A torch-carrying ring gear turns on the front of a pipe-cutting saddle, and this part keeps it from coming off forwards. Measured from the pipe's axis and the saddle's front face, the gear's face is level with that face; its bore, 146 mm in radius, turns on the saddle's lined land of 144.75, and a lip on the gear reaches out to 153 and stands 5 mm forward. The part bolts to the saddle over a 0.5 mm shim, with five M6 threads at 137 radius (0, ±54 and ±108° from the top) and two 5 mm dowels at ±81° that stand out 5.5 mm.

It has to guide the lip with 0.1 mm of play each way and the gear's face with 0.04, both on 1 mm bonded PTFE over 0.15 mm of glue. A saddle nose of 126.4 radius passes through it, a bracket sweeps round outside 163, and 8 in pipe enters from below between saddle horns 246 apart, which end 92 below the axis. The overhung arm presses on it with about 100 N. 100 a year, dry, among sparks.

The pipe enters from below, so this is an open ring with a 246 mm mouth. I cut the blank from 6061 plate by laser, mill both sides and hard anodise it; at 100 N stiffness and flatness matter more than strength.

Its radii run from 128 to 161 mm, clear of the nose by 1.6 and of the bracket by 2. The groove's outer wall is at 153 + 0.1 + 1.15 = 154.25 mm. Its floor lies 5.6 mm from the saddle's face, 0.6 clear of the lip, and leaves 5.4 mm of metal in front. Outside the groove, the rim is cut back to 1.19 mm from the saddle's face, which is liner, glue and end play together.

The five bolt holes are 6.6 mm and only clamp. Two round reamed holes, 6.5 mm deep, locate the ring, because the groove must run true to the saddle's land. Both are plugged for the anodising: the coat grows 0.025 mm on each side and would close them from 5.02 to 4.97 mm, too tight for the dowels.

The part in CadQuery (millimetres):

```python
"""Cap ring."""

from math import cos, radians, sin, sqrt
import cadquery as cq

TRACK_R, TRACK_PLAY, END_PLAY = 146, 0.1, 0.04  # each way, of which the hard coat takes 0.025
LIP_R = 153
LIP_H = 5
LIP_PLAY = 0.6
LINER = 1
BOND = 0.15
CAP_R, CAP_BORE_R, CAP_FRONT, CAP_EDGE = 161, 128, 11, 1.5
MOUTH, HORN_Z = 246, -92
CAP_BOLT_R, CAP_BOLT_ANGLES, CAP_DOWEL_ANGLES = 137, (-108, -54, 0, 54, 108), (-81, 81)
CAP_SHIM = 0.5
GRIP = 0.02  # holes for dowels and bearings are this much under size, and slip holes for dowels this much over
CLEARANCE = {3: 3.4, 4: 4.5, 5: 5.5, 6: 6.6, 8: 9}


def polar(r, angle):
    return r * sin(radians(angle)), r * cos(radians(angle))


def across(x):
    """The plane square to the pipe at x; a sketch on it is drawn in y and z."""
    return cq.Workplane("YZ", origin=(x, 0, 0))


def reamed(d, depth, lead=0.4):
    """The tool for a reamed blind hole along +x from the origin, with its chamfer and the drill that goes first."""
    r = d / 2
    pilot_d, pilot_depth = round(d - 0.2, 1), depth + 0.5
    return (
        cq.Workplane("XY")
        .polyline([
            (0, 0), (0, r + lead), (lead, r), (depth, r),
            (depth, pilot_d / 2), (pilot_depth, pilot_d / 2), (pilot_depth + 0.3 * pilot_d, 0),
        ])
        .close()
        .revolve(360, (0, 0, 0), (1, 0, 0))
    )


CAP_REAR = CAP_SHIM
BED = LINER + BOND  # a liner and its glue line
CAP_BED_X = END_PLAY + BED
LAND_R = TRACK_R - TRACK_PLAY - BED
GROOVE_R = LIP_R + TRACK_PLAY + BED

horn_y = sqrt(CAP_R**2 - HORN_Z**2)  # outer corners of the horns
mouth_z = -sqrt(CAP_BORE_R**2 - (MOUTH / 2) ** 2)  # where the bore runs into the mouth

cap = (
    across(CAP_REAR)
    .moveTo(MOUTH / 2, HORN_Z)
    .lineTo(horn_y, HORN_Z)
    .threePointArc((0, CAP_R), (-horn_y, HORN_Z))
    .lineTo(-MOUTH / 2, HORN_Z)
    .lineTo(-MOUTH / 2, mouth_z)
    .threePointArc((0, CAP_BORE_R), (MOUTH / 2, mouth_z))
    .close()
    .extrude(CAP_FRONT - CAP_REAR)
    .faces(">X")
    .edges("%CIRCLE")
    .edges(cq.selectors.RadiusNthSelector(-1))
    .fillet(CAP_EDGE)
)

for outside, floor in ((GROOVE_R, LIP_H + LIP_PLAY), (2 * CAP_R, CAP_BED_X)):  # the groove for the ring's lip, and the liner's bed
    cap = cap.cut(across(CAP_REAR).circle(outside).circle(LAND_R).extrude(floor - CAP_REAR))

cap = cap.cut(
    across(CAP_REAR)
    .pushPoints([polar(CAP_BOLT_R, a) for a in CAP_BOLT_ANGLES])
    .circle(CLEARANCE[6] / 2)
    .extrude(CAP_FRONT - CAP_REAR)
)

for a in CAP_DOWEL_ANGLES:
    cap = cap.cut(reamed(5 + GRIP, 6.5).translate((CAP_REAR, *polar(CAP_BOLT_R, a))))

result = cap
```
